Each channel of a pipetting robot rides up and down on a column, and the column itself slides sideways to change the channel spacing. y is measured back from the channel's axis, z up from the tip's shoulder at the top of its lift.

- Lift rail: 7 mm wide, 174 mm long, seated at y 52, M2 screws at z 26, 71, 101 and 146.
- Two sideways guide blocks behind, faces at y 60, centred at z 52 and 160, each with two M2 threads 8 mm apart in height and only 1.5 mm deep.
- Two sideways screws of 3 mm at y 56, z 88 and 118. One drives this column through a pressed nut of 6 mm, whose flange stands 1.9 mm proud of the column's side; the other must pass freely. Either may be the driver.
- Lift motor's carrier: on top at z 195, two M3 screws at x ±4, y 56; lift screw at y 38.
- The sliding frame spans z 150 to 190 and reaches back to y 44. Stop it 140 mm down and 0.5 mm up, against 10 N.
- Neighbouring columns stand 18 mm apart.
- 600 a year.

The stops and the rail seat belong in one piece, because the lift's zero is taken from them. The column is therefore milled from 15.88 mm aluminium 6061-T6. That width leaves 2.1 mm to the next column, of which the nut's flange takes 1.9 mm.

In side view it is an 8 mm upright with a lip at each end. The lower lip reaches forward to y 41 and the upper to y 42.5, so both catch the frame.

The screws into the sideways blocks lie behind the lift rail. Their heads sink 3.3 mm into the seat and the rail goes on over them. An M2 x 6 then enters the block by 1.3 mm, short of its 1.5 mm floor.

Both 6 mm cross holes are in every column, so all four are alike. They leave 1 mm skins. At the bottom stop the lift screw's 10 N acts 18 mm in front of their centres: 180 N·mm, or about 2 MPa there.

CAD program (build123d, mm):

```python
"""Column."""

from build123d import *

X, Y, Z = Vector(1, 0, 0), Vector(0, 1, 0), Vector(0, 0, 1)
CUT = Mode.SUBTRACT
PITCH = {1.6: 0.35, 2: 0.4, 2.5: 0.45, 3: 0.5, 4: 0.7, 5: 0.8, 6: 1, 8: 1.25}
BAR = 15.88


def grid(xs, ys, zs):
    """Every point of the given coordinates; each may be one number or several."""
    xs, ys, zs = [v if hasattr(v, "__iter__") else [v] for v in (xs, ys, zs)]
    return [Vector(x, y, z) for x in xs for y in ys for z in zs]


def pair(half, middle=0):
    return middle + half, middle - half


def shift(points, by):
    return [p + by for p in points]


LIFT = 140
EJECT = 5
YOKE_Z = 34
YOKE_T = 6
RELEASE = EJECT * PITCH[4] / PITCH[3]  # only for the first value of CYLINDER_Z, which the column doesn't use
CYLINDER_Z = (YOKE_Z + YOKE_T + RELEASE, 150)
FRAME_TOP = 190
LIFT_Z = 198
COLUMN_Y = (52, 60)
SPREAD_RAILS_Z = (52, 160)
SPREAD_NUTS_Z = (88, 118)
LIFT_RAIL_Z = 101
LIFT_RAIL_HOLES = (-75, -30, 0, 45)


def outline(*corners):
    """A polygon; a third number rounds that corner."""
    with BuildSketch() as sketch:
        Polygon(*[c[:2] for c in corners], align=None)
        for u, v, *radius in corners:
            if radius:
                fillet(sketch.vertices().sort_by_distance((u, v, 0))[0], radius[0])
    return sketch.sketch


def slab(axis, span, section, mode=Mode.ADD):
    """Extrudes a section in (y, z), (x, z) or (x, y) between two places along x, y or z."""
    plane, way = {"x": (Plane.YZ, X), "y": (Plane.XZ, Y), "z": (Plane.XY, Z)}[axis]
    return extrude(Pos(way * min(span)) * (plane * section), abs(span[1] - span[0]), dir=way, mode=mode)


def facing(at, way, across=None):
    return Plane(origin=at, z_dir=way, x_dir=across or (Y if abs(way.X) > 0.9 else X)).location


def rods(points, way, d, length, mode=Mode.ADD):
    with Locations([facing(p, way) for p in points]):
        Cylinder(d / 2, length, align=(Align.CENTER, Align.CENTER, Align.MIN), mode=mode)


def holes(points, way, d, depth):
    rods(points, way, d, depth, CUT)


def cones(points, way, d, depth):
    with Locations([facing(p, way) for p in points]):
        Cone(d / 2, 0, depth, align=(Align.CENTER, Align.CENTER, Align.MIN), mode=CUT)


def tapped(points, way, size, depth):
    """Blind threads, with the tap drill three pitches deeper."""
    core, deep = size - PITCH[size], depth + 3 * PITCH[size]
    holes(points, way, size, depth)
    holes(points, way, core, deep)
    cones(shift(points, way * deep), way, core, 0.3 * core)


LIFT_PLATE_SCREWS = grid(pair(4), sum(COLUMN_Y) / 2, LIFT_Z - 3)
COLUMN_SCREWS, COLUMN_BORE = grid(0, COLUMN_Y[0], [z + dz for z in SPREAD_RAILS_Z for dz in pair(4)]), 3.3

with BuildPart() as p:
    (seat, back), low, high, lug = COLUMN_Y, CYLINDER_Z[1] - LIFT, FRAME_TOP + 0.5, LIFT_Z - 3
    slab("x", pair(BAR / 2), outline((41, low - 5), (back, low - 5), (back, lug), (42.5, lug),
                                     (42.5, high), (seat, high, 2.1), (seat, low, 2.1), (41, low)))
    tapped(LIFT_PLATE_SCREWS, -Z, 3, 8)
    holes(grid(0, seat, [LIFT_RAIL_Z + z for z in LIFT_RAIL_HOLES]), Y, 2, 8)
    holes(COLUMN_SCREWS, Y, 2.4, 8)
    holes(COLUMN_SCREWS, Y, 4.3, COLUMN_BORE)
    holes(grid(-BAR, sum(COLUMN_Y) / 2, SPREAD_NUTS_Z), X, 6, 2 * BAR)

result = p.part
```
